Inside a small plastic plug hood, this is the lower half of a clamp that grips one shielded cable against a 50 N pull. The upper half is a 0.5 mm plate whose feet lie on the common plane; it brings M2 x 5 screws through holes 17.4 mm apart and flattens the cable to 3.65 mm above that plane, and this half must do the same below. The cable is 9.1 mm across over its copper tape and 8.1 mm where bare, so the halves first stand 1.8 mm apart and the screws must close them unaided; the hood leaves 22.4 mm across the cable, about 8 mm along it and 5.8 mm below the plane, its rib will be set to support the crown, and 4,000 are needed a year.

Loose nuts would be awkward to hold under a clamp this small, so it carries its own threads. Plain 1 mm sheet would give 2.5 turns of M2. The die therefore draws a collar 0.4 mm high round each hole and taps it, for 1.4 mm of thread, or 3.5 turns. Drawing the collars calls for soft steel, hence DC01, nickel-plated.

With the halves 1.8 mm apart, a 5 mm screw less the 0.5 mm plate still reaches 2.7 mm past this half's face. That is beyond the whole thread, so the screws close the clamp by themselves.

The crown's inside lies 3.65 mm from the feet. When the feet meet, the taped cable is squeezed from 9.1 to 7.3 mm, by 20%, and no further. The sides slope at 60 degrees, with an inside bend radius of 1 mm. At 22 x 7.6 mm, with rounded corners, the clamp fills the space it has, which spreads the grip.

The model, in build123d:

```python
"""Plug clamp. The lower half of a plug's cable clamp, drawn upside down: its feet lie on the common plane, z = 0, and its crown points up. On the unsqueezed leg the halves stand 1.8 apart, and the screws reach 2.7 past its face."""

from math import radians, tan
from build123d import *

CABLE_D = 8.1
TAPE_T = 0.5  # braid folded back and wrapped in copper tape
SQUEEZE, BITE = 0.7, 0.2  # a side: a clamp flattens the taped leg and bites into it, by 20% in all
GRIP_R = CABLE_D / 2 + TAPE_T - SQUEEZE - BITE
CLAMP_ANGLE = 60
GRIP_PITCH = 17.4
GRIP_W = 7.6
GRIP_L = 22
GRIP_T = 1.0
GRIP_COLLAR = 0.4


def saddle_line(span, t, toe):
    """Corners of a clamp's middle line, from its crown to the end of a foot."""
    r, lean = GRIP_R + t / 2, radians(CLAMP_ANGLE)
    crown = span / 2 + SQUEEZE + r * tan(lean / 2)
    return [(crown, r), (crown + GRIP_R / tan(lean), t / 2), (toe, t / 2)]


PLUG_SADDLE = saddle_line(0, GRIP_T, GRIP_L / 2), GRIP_T, GRIP_T, GRIP_W, GRIP_PITCH, 2


def saddle(line, t, radius, width, pitch, hole):
    """A clamp; its screws draw its feet down solid."""
    with BuildPart() as clamp:
        with BuildSketch(Plane.YZ):
            with BuildLine():
                FilletPolyline([(-y, z) for y, z in line[::-1]] + line, radius=radius + t / 2)
            trace(line_width=t)
        extrude(amount=width / 2, both=True)
        fillet(clamp.edges().filter_by(Axis.Z).group_by(lambda e: abs(e.center().Y))[-1], 2)
        with GridLocations(0, pitch, 1, 2):
            Hole(hole / 2)
    return clamp.part


with BuildPart() as clamp:
    add(saddle(*PLUG_SADDLE))
    with Locations((0, 0, GRIP_T + GRIP_COLLAR)), GridLocations(0, GRIP_PITCH, 1, 2):  # drawn collars, tapped M2
        Cylinder(1 + GRIP_T / 2, GRIP_COLLAR, align=(Align.CENTER, Align.CENTER, Align.MAX))
        Hole(1)

result = clamp.part
```
